We need the hand control for the gas ballast of a dry vacuum pump. A quarter turn anticlockwise lets room air in; turned back, it must seal.

It turns on the flat top of a valve body. Heights are from that face; angles run anticlockwise from above, from the body's 2 mm air hole at 6 mm radius.

- **O-ring:** round the air hole, 5.5 mm outside.
- **Stop pin:** 3 mm, at 180° and 6 mm radius, 4 mm high.
- **Sprung ball:** 1.5 mm radius, at 55° and 7 mm radius, rises 0.5 mm; clicks at shut and open.
- **Shoulder screw:** 5 mm shoulder; 9 mm head from 12 to 16 mm high.
- **Spring under the head:** 8 mm outside, 12 mm free, 8.5 N/mm.
- **Cowl:** 24 mm hole round the axis; its skin reaches 7.7 mm high.

Hand torque stays under 0.5 Nm. The body may reach 70 °C, an estimate still to be tested. Make 3,000 a year.

This knob is also the valve plate, so its underside is flat where it meets the O-ring. I mould it in acetal, which slides on ring and ball without grease.

The 4 mm floor leaves the spring 8 mm, so it presses with 4 × 8.5 = 34 N. A 2 mm hole in the floor stands 90° from the body's hole when shut. The stop pin runs in a curved slot 3.3 mm wide; 0.5 Nm puts 0.5/0.006 = 83 N on it, or about 7 MPa over 3 × 4 mm. Two dimples 90° apart, 0.5 mm deep, catch the ball.

Air enters through the open well round the screw head. The 20 mm hub passes the cowl's hole, and a 32 mm skirt, starting 9 mm up, clears the skin and covers the hole. Hub and skirt are separate walls of 2 to 3 mm under a 2.5 mm web, because a solid 8 mm ring would sink as it cooled. Twelve flutes give grip. Everything draws along the axis, without slides.

The part in CadQuery (millimetres):

```python
"""Knob."""

from math import cos, radians, sin
import cadquery as cq


def polar(r, angles):
    return [(r * cos(radians(a)), r * sin(radians(a))) for a in angles]


AIR_D = 2
AIR_R = 6
KNOB_TURN = 90
KNOB_D, KNOB_H, KNOB_SKIRT, KNOB_WALL, KNOB_FLOOR, FLUTES = 32, 22, 13, 2.5, 4, 12
STOP_PIN_D = 3
DETENT_R = 7
DETENT_ANGLE = 55
DETENT_DEPTH = 0.5
PLUNGER_BALL_R = 1.5


def arc_slot(r, start, end, width):
    """Outline of a round-ended slot that follows an arc about z."""
    middle = (start + end) / 2
    outer = polar(r + width / 2, (start, middle, end))
    inner = polar(r - width / 2, (end, middle, start))
    (x0, y0), (x1, y1) = polar(r, (start, end))
    (dx0, dy0), (dx1, dy1) = polar(width / 2, (start - 90, end + 90))
    return (
        cq.Workplane("XY")
        .moveTo(*outer[0])
        .threePointArc(outer[1], outer[2])
        .threePointArc((x1 + dx1, y1 + dy1), inner[0])
        .threePointArc(inner[1], inner[2])
        .threePointArc((x0 + dx0, y0 + dy0), outer[0])
        .close()
    )


r, skirt = KNOB_D / 2, KNOB_H - KNOB_SKIRT
body = (
    cq.Workplane("XZ")
    .polyline([(2.6, 0), (9.8, 0), (10.2, KNOB_H - KNOB_WALL), (r - 3.2, KNOB_H - KNOB_WALL), (r - 3, skirt), (r, skirt), (r - 0.3, KNOB_H - 1), (r - 1.3, KNOB_H),
               (8.1, KNOB_H), (7.8, KNOB_FLOOR), (2.6, KNOB_FLOOR)])
    .close()
    .revolve(360, (0, 0, 0), (0, 1, 0))
)

flutes = (
    cq.Workplane("XY", origin=(0, 0, skirt))
    .pushPoints(polar(r + 1.2, range(15, 360, 360 // FLUTES)))
    .circle(4.4 / 2)
    .extrude(KNOB_SKIRT, taper=-1)
)

# air hole
air_hole = cq.Workplane("XY").pushPoints(polar(AIR_R, [-KNOB_TURN])).circle(AIR_D / 2).extrude(KNOB_FLOOR)

# the stop pin runs in this slot
slot = arc_slot(AIR_R, 180 - KNOB_TURN + 1, 179, STOP_PIN_D + 0.3).extrude(KNOB_FLOOR, taper=-0.6)

# it clicks at shut and open
detents = (
    cq.Workplane("XY", origin=(0, 0, DETENT_DEPTH - PLUNGER_BALL_R))
    .pushPoints(polar(DETENT_R, (DETENT_ANGLE, DETENT_ANGLE - KNOB_TURN)))
    .sphere(PLUNGER_BALL_R, direct=(-1, 0, 0), combine=False)
)

result = body.cut(flutes).cut(air_hole).cut(slot).cut(detents)
```
